We need 50,000 cloth panels a year for the back of a low beach chair. A bare back leans on it, in sun and salt water, and rain must run through.

Measure from the front face of the chair's two uprights, their centreline and their toes. Each upright has a groove, 7 mm wide, from 281 to 699 mm up. Its inner wall is 161.5 mm off the centreline and ends in a lip of 4 mm radius, over which the cloth runs. Each side of the panel is sewn to a J-shaped plastic rod in the groove, 410 mm long and 5.6 mm wide. The rod's stem stands 1.1 mm off the inner wall, from 4 to 20 mm below the face, and takes a needle at 7 mm. The rods are sewn on 1% closer than they sit, about 3 mm, so that pressing them home draws the cloth taut.

Leaning back puts 250 N square to the panel, which pulls each side with about 380 N.

An open weave of PVC-coated polyester, 0.5 mm thick, drains, gives to the back and doesn't rot. The blank is cut from the roll with a die, then folded and sewn; every fold is straight.

The pull of 380 N comes in at the seams and rubs over the lips, so each side is doubled there. The second layer runs from the rod up over the lip and on, about 30 mm inward from the groove's wall. Two layers fill the 1.1 mm beside the stem.

Top and bottom have 11 mm hems, sewn over the doubled sides but ending at the lips. Carried on into the groove, they would make four layers: 2.2 mm of cloth and 5.6 mm of rod in a 7 mm groove.

In the grooves the cloth is 410 mm long, like the rods, which fits the 418 mm there. Between the lips the hems' folds add 1 mm at each end.

CAD program (CadQuery, mm):

```python
"""Mesh."""

import math
import cadquery as cq

WIDTH = 360
DRAFT = 1
STILE_WIDTH = 30
STILE_OUT = WIDTH / 2
STILE_MID = STILE_OUT - STILE_WIDTH / 2
SLOT_WIDTH = 7
SLOT_IN = STILE_MID - SLOT_WIDTH / 2
LIP = 4
MESH_FROM, MESH_TO, HEM, BAND = 284, 696, 11, 34  # BAND: the doubled sides
MESH_MID = (MESH_FROM + MESH_TO) / 2
CLOTH, FOLD, SEAM_GAP = 0.5, 0.5, 0.05  # thickness, inside radius, between sewn layers
FLARE = 45  # a side fold swells by this angle under its rod
ROD_BOTTOM = -20
ROD_LENGTH = MESH_TO - MESH_FROM - 2 * (FOLD + CLOTH)


def tan(degrees):
    return math.tan(math.radians(degrees))


LAYER = CLOTH + SEAM_GAP
MESH_Z = 1.5 * CLOTH + 2 * FOLD  # the middle of the panel, which lies on its own hems
RISE = MESH_Z - CLOTH / 2 - LAYER  # of the doubled sides over the stiles
TURN = 90 - DRAFT
HEM_RUN = ROD_LENGTH / 2
HEM_Y = SLOT_IN - RISE * tan(DRAFT) - LIP * tan(TURN / 2)  # the hems are sewn over the doubled sides, and end at the lips
DROP = RISE - LIP - ROD_BOTTOM
SWELL = (2 * FOLD + CLOTH) / tan(FLARE) - LAYER / math.sin(math.radians(FLARE))
RETURN = DROP + (2 * FOLD + CLOTH) / math.sin(math.radians(FLARE)) - LAYER / tan(FLARE)
SIDE = [(HEM_Y, -TURN, LIP + LAYER),  # over the lip
        (DROP, FLARE, FOLD),  # down the rod's stem
        (SWELL, -180 - FLARE, FOLD),  # back on itself
        (RETURN, TURN, LIP)]  # up the groove's inner wall, and in under the panel
SIDE_TAIL = HEM_Y - (STILE_MID - BAND)


def polar(distance, degrees):
    angle = math.radians(degrees)
    return cq.Vector(distance * math.cos(angle), distance * math.sin(angle))


def folded(section, at, heading, folds, tail, thick):
    """The section of a strip that starts at that point and runs through these folds."""
    stations = [(at, heading)]
    for straight, angle, radius in folds:
        at = at + polar(straight, heading)
        stations.append((at, heading))
        inward = heading + math.copysign(90, angle)
        center = at + polar(radius + thick / 2, inward)
        for turned in (angle / 2, angle):
            at = center - polar(radius + thick / 2, inward + turned)
            stations.append((at, heading + turned))
        heading += angle
    stations.append((at + polar(tail, heading), heading))

    left = [(p + polar(thick / 2, h + 90)).toTuple()[:2] for p, h in stations]
    right = [(p - polar(thick / 2, h + 90)).toTuple()[:2] for p, h in reversed(stations)]
    section = section.moveTo(*left[0])
    for edge in (left, right):
        if edge is right:
            section = section.lineTo(*edge[0])
        for i in range(1, len(edge) - 1, 3):
            section = section.lineTo(*edge[i]).threePointArc(edge[i + 1], edge[i + 2])
        section = section.lineTo(*edge[-1])
    return section.close()


# PVC-coated polyester, drawn as wide as it sits in the grooves, without its weave and stitches; it is sewn 1% narrower between the rods
middle, start = (MESH_MID, 0, 0), (cq.Vector(0, MESH_Z), 0)
sides = (
    folded(cq.Workplane("YZ", origin=middle), *start, SIDE, SIDE_TAIL, CLOTH)
    .extrude(HEM_RUN, both=True)
    .mirror("XZ", middle, union=True)
)
hems = (
    folded(cq.Workplane("XZ", origin=middle), *start, [(HEM_RUN, -180, FOLD)], HEM, CLOTH)
    .extrude(HEM_Y, both=True)
    .mirror("YZ", middle, union=True)
)

result = sides.union(hems)
```
